- Drives a micro servo's output gear, so it carries the highest tooth load in the train: 23.8 N at stall, or 33 mN m on this gear before friction. Stalls are brief.
- Datum: axis of a fixed Ø0.8 steel pin; z = 0 on the gear below, which turns separately and carries it. Ceiling at z 4.67 (mm).
- Both mates share an axis 4.65 away.
- Driving pinion: 11 teeth, module 0.25, 22.5°, no shift, tip Ø3.26, z -0.13 to 1.75. Reduction wanted: 2.45.
- Output wheel: 19 teeth, module 0.35, 25°, shift -0.31, tip Ø7.0, z 1.77 to 4.77. Reduction wanted: 2.375.
- Room: Ø7.2 up to z 1.97, then Ø3.7.
- About 300 rpm, reversing, in silicone grease. It must be light and cheap at 200,000 a year.

At 200,000 a year, one moulding with both sets of teeth is the cheap answer. Homopolymer acetal yields at 72 MPa and is far lighter than metal.

The reductions fix 27 teeth on the wheel and 8 on the pinion. The wheel, Ø6.9 and 1.6 thick, lies at the bottom and stays 0.15 under the output wheel.

The pinion runs on up to z 4.57, as long as the ceiling allows with 0.1 of end play. That puts 2.8 of face in mesh. With a form factor of 0.41, the root stress at stall is then about 23.8 / (2.8 x 0.35 x 0.41) = 59 MPa, below yield but with little left for a crash.

Pinion root Ø2.16 over a Ø0.82 bore leaves 0.67 of solid wall, and tip Ø3.54 clears the Ø3.7 room. The gate is in the wheel's underside, sunk 0.25 so its stub cannot rub on anything below.

The part in FreeCAD (millimetres):

```python
"""Gear D, wheel down. Its underside is z = 0 here, which is 0.02 (the grease film) above the brief's z = 0.
HIGH_SEAM, SMALL_TURRET_TOP, B_Z, C_Z and D_Z are heights above the underside of the servo's case."""

import math
import FreeCAD as App
import Part
from FreeCAD import Vector

HIGH_SEAM = 12.8
THIN_WALL = 0.5  # round the gears
SLIP = 0.05  # added to the gate well's radius at its mouth and taken off at its floor
SMALL_TURRET_TOP = 20.0
THRUST_HIGH = 0.08


class Teeth:
    def __init__(self, module, pressure_angle, count, shift, tip, root):
        self.module = module
        self.pressure_angle = pressure_angle
        self.count = count
        self.shift = shift
        self.tip = tip
        self.root = root


D_WHEEL = Teeth(0.25, 22.5, 27, -0.37, 6.9, 5.96)
D_PINION = Teeth(0.35, 25, 8, 0.1, 3.54, 2.16)
BACKLASH = 0.015
B_FACE = 0.8
C_FACE = 0.85
D_FACE = 1.6
WHEEL_GAP = 0.15  # between wheels that overlap
FILM, END_PLAY = 0.02, 0.1  # under each gear, and over each stack of gears
BORE_PLAY, BORE_LEAD = 0.02, 0.05
GATE_R = 2.2
GATE_WELL_D, GATE_WELL_DEEP = 0.9, 0.25  # sinks the gate's stub below the running face
B_Z = HIGH_SEAM + THRUST_HIGH + FILM
C_Z = B_Z + B_FACE + WHEEL_GAP
D_Z = C_Z + C_FACE + WHEEL_GAP
D_LONG = SMALL_TURRET_TOP - THIN_WALL - END_PLAY - D_Z
PIN_D = 0.8


def polar(r, degrees):
    return Vector(r * math.cos(math.radians(degrees)), r * math.sin(math.radians(degrees)), 0)


def rims(part, d, z):
    """The round edges of that diameter at that height."""
    return [e for e in part.Edges if isinstance(e.Curve, Part.Circle)
            and abs(2 * e.Curve.Radius - d) < 0.005 and abs(e.Curve.Center.z - z) < 0.005]


def toothed(teeth, tooth_at=None, gap_at=None):
    """The outline of a spur gear with a tooth, or else a gap, at the given angle."""
    alpha, step = math.radians(teeth.pressure_angle), 360 / teeth.count
    pitch, tip = teeth.module * teeth.count / 2, teeth.tip / 2
    base, root = pitch * math.cos(alpha), teeth.root / 2
    foot = max(root + 0.35 * teeth.module, base)
    thick = teeth.module * (math.pi / 2 + 2 * teeth.shift * math.tan(alpha)) - BACKLASH / 2

    def half(r):
        roll = math.acos(min(base / r, 1))
        return math.degrees(thick / (2 * pitch) + math.tan(alpha) - alpha - math.tan(roll) + roll)

    def spline(points):
        curve = Part.BSplineCurve()
        curve.interpolate(points)
        return curve.toShape()

    flank = [foot + (tip - foot) * (k / 4) ** 1.5 for k in range(5)]
    edges = []
    for k in range(teeth.count):
        at = k * step + (tooth_at if gap_at is None else gap_at + step / 2)
        edges.append(spline([polar(r, at - half(r)) for r in flank]))
        edges.append(Part.Arc(polar(tip, at - half(tip)), polar(tip, at), polar(tip, at + half(tip))).toShape())
        edges.append(spline([polar(r, at + half(r)) for r in reversed(flank)]))
        edges.append(Part.Arc(polar(foot, at + half(foot)), polar(root, at + step / 2), polar(foot, at + step - half(foot))).toShape())
    return Part.Face(Part.Wire(edges))


def gate_well():
    """The recess round a pin gate, as a cutter that stands on z = 0."""
    return Part.makeCone(GATE_WELL_D / 2 + SLIP, GATE_WELL_D / 2 - SLIP, GATE_WELL_DEEP)


lower = toothed(D_WHEEL, gap_at=180)
lower_long = D_FACE
upper = toothed(D_PINION, tooth_at=180)
long = D_LONG
axle = PIN_D
gate = Vector(0, GATE_R, 0)

well = gate_well()
gear = lower.extrude(Vector(0, 0, lower_long))
gear = gear.fuse(upper.translated(Vector(0, 0, lower_long)).extrude(Vector(0, 0, long - lower_long)))
gear = gear.cut(Part.makeCylinder((axle + BORE_PLAY) / 2, long))
gear = gear.makeChamfer(BORE_LEAD, rims(gear, axle + BORE_PLAY, 0))
gear = gear.cut(well.translated(gate))

result = gear
Part.show(result)
```
